- Removable lid over a service opening in a cabinet wall, fitted from outside.
- The opening is 600 × 280 mm with 10 mm corners. Datum: its centre.
- The wall has six captive M4 threads, at x 0 and ±310, y ±150.
- A stop button with a 60 mm collar may stand at (370, 130) or (−370, 130) and has to stay clear.
- No load but handling. Tools are needed to open it, as there is mains voltage behind.
- 400 a year.

With no load and six screws round its edge, the lid can be a flat plate: 1.5 mm DC01, laser cut and powder coated, with no folds.

It measures 640 × 320 mm, so it laps the opening by 20 mm all round. The screws run down the middle of that lap, 10 mm from the opening and 10 mm from the lid's edge. The side edge ends 20 mm short of the button's collar.

The holes are 4.5 mm, which gives the M4 screws enough play for coated sheet. Hole pattern and outline are symmetrical, so the lid fits either way up and on either wall. Corners are rounded 8 mm for the hands that lift it off.

The coat alone would part the lid from the earthed wall and from the screw heads, so a loose mains wire could make it live. A 9 mm circle round the upper middle hole is therefore masked from the coating on the outer face, and the screw there has an 8 mm toothed washer under its head, which earths the lid through the screw and the wall's thread. The lid may go on either way up but not back to front, which would leave it without a sure earth: the bare circle must face outward, with the washer on it.

CAD program (CadQuery, mm):

```python
"""Service cover. The origin lies in the wall's outer face, 120 mm below the centre of the opening; y is up and z points outward."""

import cadquery as cq

CLEAR = {2: 2.4, 3: 3.4, 4: 4.5, 5: 5.5, 6: 6.6, 8: 9, 10: 11}
SHEET = 1.5
HATCH_AT, HATCH, HATCH_LAP = (0, 120), (600, 280), 20  # service openings of the rear and left panels


def across(width):
    return (-width / 2, width / 2)


HATCH_SCREWS = [(HATCH_AT[0] + x, HATCH_AT[1] + y) for x in (0, *across(HATCH[0] + HATCH_LAP)) for y in across(HATCH[1] + HATCH_LAP)]

cover = (
    cq.Workplane("XY")
    .center(*HATCH_AT)
    .rect(HATCH[0] + 2 * HATCH_LAP, HATCH[1] + 2 * HATCH_LAP)
    .extrude(SHEET)
    .edges("|Z")
    .fillet(8)
)
# round the upper middle one, a 9 mm circle of the outer face is masked for coating, for the earthing washer
cover = cover.cut(cq.Workplane("XY").pushPoints(HATCH_SCREWS).circle(CLEAR[4] / 2).extrude(SHEET))

result = cover
```
